- 10,000 a year, to clamp a small plastic valve in a cabinet panel.
- Datum: the valve's flange face, Ø19 mm, on which the back of the sheet bears.
- Sheet up to 6 mm thick, hole Ø16.5 mm.
- The valve's neck, M16x1, stands out through the hole.
- Higher on the neck sits a gland nut, Ø20.8 mm, its lower end at 15.5 mm; it may sink to 14.1 mm.
- The handle puts up to 0.5 N m on the valve, which must not turn in the panel.
- Fitted with an ordinary spanner.
- Dry, but in acid fumes; no metal.

With the thickest sheet, 14.1 − 6 = 8.1 mm of neck is free. A 6 mm high nut fits and engages six pitches of thread, less its chamfers.

- **Shape:** a hexagon, 20 mm across flats, for a spanner. It overlaps the 16.5 mm hole on every side.
- **Clamping:** with a friction of 0.2 on both faces of the sheet and a radius of 9 mm, holding 0.5 N m takes 500 / (2 x 0.2 x 9) = 140 N. The nut's bearing face has about 114 mm², so the pressure is only 1.2 MPa.
- **Material and process:** PFA stands the fumes and moulds in one shot on an unscrewing core. The mould parts at the bearing face, from which the flats taper by 0.6°.
- **Thread:** right through, chamfered 0.6 mm at both ends. The top edges of the hexagon are broken by 0.3 mm.

The model, in FreeCAD:

```python
"""Panel nut. z = 0 is its bearing face, on the front of the sheet, not the valve's flange face; +z points away from the sheet."""

import math

import FreeCAD as App
import Part
from FreeCAD import Vector

DRAFT = 0.6
NECK_D = 16
LEAD_IN = 0.6
PANEL_NUT_AF = 20
PANEL_NUT_H = 6
PANEL_NUT_EDGE = 0.3


def hexagon(af, z):
    """A hexagonal wire at height z, af across flats, with a corner on +x."""
    radius = af / 2 / math.cos(math.radians(30))
    points = [Vector(radius * math.cos(math.radians(60 * i)),
                     radius * math.sin(math.radians(60 * i)), z) for i in range(6)]
    return Part.makePolygon(points + points[:1])


def revolved(*points):
    """A solid of revolution about Z through (radius, z) points."""
    profile = [Vector(r, 0, z) for r, z in points]
    face = Part.Face(Part.makePolygon(profile + profile[:1]))
    return face.revolve(Vector(0, 0, 0), Vector(0, 0, 1), 360)


top_af = PANEL_NUT_AF - 2 * PANEL_NUT_H * math.tan(math.radians(DRAFT))
nut = Part.makeLoft([hexagon(PANEL_NUT_AF, 0), hexagon(top_af, PANEL_NUT_H)], True, True)
top_edges = [e for e in nut.Edges if e.CenterOfMass.z > PANEL_NUT_H - 0.01]
nut = nut.makeChamfer(PANEL_NUT_EDGE, top_edges)

mouth = NECK_D / 2 + LEAD_IN
nut = nut.cut(revolved((0, 0), (mouth, 0), (NECK_D / 2, LEAD_IN), (NECK_D / 2, PANEL_NUT_H - LEAD_IN),
                       (mouth, PANEL_NUT_H), (0, PANEL_NUT_H)))

result = nut
Part.show(result)
```
